One sheave for two uses in a forklift mast: it guides either a leaf chain or a pair of 10 mm hoses or cables lying side by side, 11 mm between centres. The chain is 15 high and narrower than that pair.

- The chain must hang 67 mm from the pin's axis, give or take 1, front and rear, to meet its anchors; the lines may be 3 mm off that.
- It turns on a bought wrapped bronze bush, self-lubricating, 25 × 28 × 30 long, on a fixed 25 mm pin.
- The lugs on either side leave a gap of 31.
- Over the hose sheaves sits a keeper with an inner radius of 73, which is to stop slack lines climbing out.
- The chain loads the sheave with 17.8 kN, at 60 mm/s of mast travel, many times an hour.

Indoors, dusty, no regular greasing. 160 a year.

The chain's centre line has to run at a radius of about 67, and the chain is 15 high, so a groove with its floor at 60 puts it at 67.5. The 10 mm lines then hang at 65, which is near enough. The pair of lines takes 21 mm, so the groove is 22 wide and flat, and suits both uses.

The rim's radius is 70. That leaves 3 mm to the keeper, far too little for a 10 mm line to slip through, and 10 mm of flange, 9 of them flat, to guide the chain. The whole is 30 wide, which fits the gap of 31 with half a millimetre on each side and covers the full bush. The flanges come out 4 mm thick. Their inner edges are rounded by 1 mm, as sharp ones would chafe the hoses and cables, which run in and out past them with only half a millimetre to spare on each side.

The bush is pressed into a 28 bore and bears with 17,800 / (25 × 30) = 24 MPa at a slow turn. I turn the sheave from C45, which stands up to the chain's plates better than mild steel or plastic, and blacken it.

CAD program (CadQuery, mm):

```python
"""Sheave."""

import cadquery as cq

EYE_W = 30
SHEAVE_R = 60
SHEAVE_RIM = 70
SHEAVE_BORE = 28

rim, half, bore = SHEAVE_RIM, EYE_W / 2, SHEAVE_BORE / 2

groove = cq.Workplane("XY").circle(rim + 1).circle(SHEAVE_R).extrude(11, both=True)

result = (
    cq.Workplane("XY")
    .circle(rim)
    .circle(bore)
    .extrude(half, both=True)
    .edges("%CIRCLE and (>Z or <Z)")
    .chamfer(0.5)
    .cut(groove)
    .edges("%CIRCLE")
    .filter(lambda e: abs(e.radius() - rim) < 0.01 and abs(abs(e.Center().z) - 11) < 0.01)
    .fillet(1)  # hoses and cables run past the rounded edge
)
```
